- Four of these carry a removable service cover on the flank of a floor sweeper, clear of a chain drive behind it.
- Inner end: a steel wall 4 mm thick.
- Outer end: the inside of the cover, 87 mm from the wall's outer face. The cover is 2 mm steel with a 6.6 mm hole at each post, for an M6 screw 10 mm long.
- The chain guard is drawn out sideways between the posts, so keep them slim.
- Somebody may lean on the cover: allow 200 N sideways at the end of one post.
- The screws are undone at every chain service.
- 1,200 a year.

A round post turned from S235 bar welds straight to the wall and takes a thread in its end.

The body is 14 mm thick, which leaves 4 mm of steel round an M6 thread. A spigot 10 mm in diameter and 4 mm long sits in a hole in the wall. It finds the place, and the shoulder behind it sets the 87 mm and keeps the post square for welding.

The spigot is the weakest section. With 200 N at the end it would see 200 x 87 / 98 = 177 MPa if it carried everything, still below the steel's 235; the shoulder and weld help it.

The thread is 12 mm deep. The screw reaches 8 mm into it, so it clamps the cover before it meets the bottom.

CAD program (OpenSCAD, mm):

```openscad
// Cover post. It points up from z = 0, the wall's inner face; the wall's outer face is at z = 4.

$fn = 96;

PITCH = 1;      // M6
TAP_DRILL = 5;  // M6
LEAD_IN = 0.6;
HALF_W = 396;
HATCH_T = 2;
PLATE = 4;
WALL_Y = 303;

COVER_POST_FOOT_D = 10;
COVER_POST_D = 14;
COVER_POST_TOP = HALF_W - HATCH_T - WALL_Y;
COVER_POST_THREAD = 6;
COVER_POST_THREAD_DEPTH = 12;

eps = 0.01;


function drilled_depth(depth) = depth + 3 * PITCH;


// A threaded blind hole, down from z = 0.
module blind_thread(d, depth) {
    r = TAP_DRILL / 2;
    full = drilled_depth(depth);
    rotate_extrude()
        polygon([
            [0, eps],
            [d / 2, eps],
            [d / 2, -depth],
            [r, -depth],
            [r, -full],
            [0, -full - 0.6 * r]
        ]);
}


// The turned post, with a lead-in on every outer corner.
module post() {
    foot_r = COVER_POST_FOOT_D / 2;
    r = COVER_POST_D / 2;
    rotate_extrude()
        polygon([
            [0, 0],
            [foot_r - LEAD_IN, 0],
            [foot_r, LEAD_IN],
            [foot_r, PLATE],
            [r - LEAD_IN, PLATE],
            [r, PLATE + LEAD_IN],
            [r, COVER_POST_TOP - LEAD_IN],
            [r - LEAD_IN, COVER_POST_TOP],
            [0, COVER_POST_TOP]
        ]);
}


module cover_post() {
    difference() {
        post();
        translate([0, 0, COVER_POST_TOP])
            blind_thread(COVER_POST_THREAD, COVER_POST_THREAD_DEPTH);
    }
}


cover_post();
```
